The last motor of a robot's wrist sticks out of the wrist body and must be covered. Heights are from the body's end face, which is 48 mm from the axis on which the wrist bends.
- The end face is 68 mm across its two flats and 82 mm across its rounded sides. Two M4 threads lie on the long centreline, at ±32 mm.
- The motor is 40 mm square and ends at 29 mm. Its socket, from 11 to 27 mm up, reaches 27 mm from the middle toward one flat.
- The wrist swings in a fork 78 mm wide. The fork's root is 95 mm from the bending axis.
- No load but knocks. It comes off for work on the motor.
- It is seen from all sides and should look like part of the wrist.
- 10 a year.

The cap continues the body's section, 68 by 82 mm, so the joint shows only as a line, and the fork keeps 5 mm on each side.

It is 32 mm high with a top 2.5 mm thick, which leaves 0.5 mm over the motor. The top edge is rounded by 3 mm. Its farthest point then stands 89 mm from the bending axis and passes the fork's root with 6 mm to spare.

Walls of 3 mm in PA12 take knocks. Powder printing gives the deep hollow and the posts in one piece, with no mould for ten a year, and it is painted like the wrist.

Two posts of 13 mm stand over the threads, beside the motor and away from its socket. The screw heads sit at the bottom of deep wells, 4 mm above the face, so short M4 screws do and nothing stands out.

The part in FreeCAD (millimetres):

```python
"""Wrist cap. z = 0 lies on the axis on which the wrist bends, so the body's end face is at z = 48."""

import FreeCAD as App
import Part
from FreeCAD import Vector


def grid(xs, ys):
    return [(x, y) for x in xs for y in ys]


def both(*values):
    return [side * v for v in values for side in (-1, 1)]


CLEAR = {3: 3.4, 4: 4.5, 5: 5.5, 6: 6.6, 8: 9, 10: 11}
COUNTERBORE = {3: 6.5, 4: 8, 5: 10, 6: 11, 8: 15}
BOSS_D = 13
WALL = 3
WRIST_SIDE = 34
WRIST_BULGE = 41
WRIST_FLAT = 31
WRIST_Z = (-36, 48)
WRIST_CAP_TOP = 80
WRIST_CAP_BOLTS = grid(both(32), (0,))


def rounds(d, points, start, end):
    return [Part.makeCylinder(d / 2, end - start, Vector(x, y, start)) for x, y in points]


def holes(d, points, start=-200, end=200):
    return rounds(d, points, start, end)


def counterbored(size, points, seat, top):
    return holes(CLEAR[size], points) + holes(COUNTERBORE[size], points, seat, top)


def barrel(start, end, inset=0):
    """The wrist's section: round in front and behind, flat between the fork's cheeks."""
    x, y, bulge = WRIST_FLAT - inset / 2, WRIST_SIDE - inset, WRIST_BULGE - inset
    edges = []
    for side in (-1, 1):
        a = Vector(-side * x, side * y, start)
        b = Vector(-side * bulge, 0, start)
        c = Vector(-side * x, -side * y, start)
        d = Vector(side * x, -side * y, start)
        edges.append(Part.Arc(a, b, c).toShape())
        edges.append(Part.LineSegment(c, d).toShape())
    return Part.Face(Part.Wire(edges)).extrude(Vector(0, 0, end - start))


cap = barrel(WRIST_Z[1], WRIST_CAP_TOP)
cap = cap.makeFillet(3, [e for e in cap.Edges if e.CenterOfMass.z > WRIST_CAP_TOP - 0.01])
cap = cap.cut(barrel(WRIST_Z[1], WRIST_CAP_TOP - 2.5, WALL))
cap = cap.fuse(rounds(BOSS_D, WRIST_CAP_BOLTS, WRIST_Z[1], WRIST_CAP_TOP - 1)).removeSplitter()
cap = cap.cut(counterbored(4, WRIST_CAP_BOLTS, WRIST_Z[1] + 4, WRIST_CAP_TOP))

result = cap.removeSplitter()
Part.show(result)
```
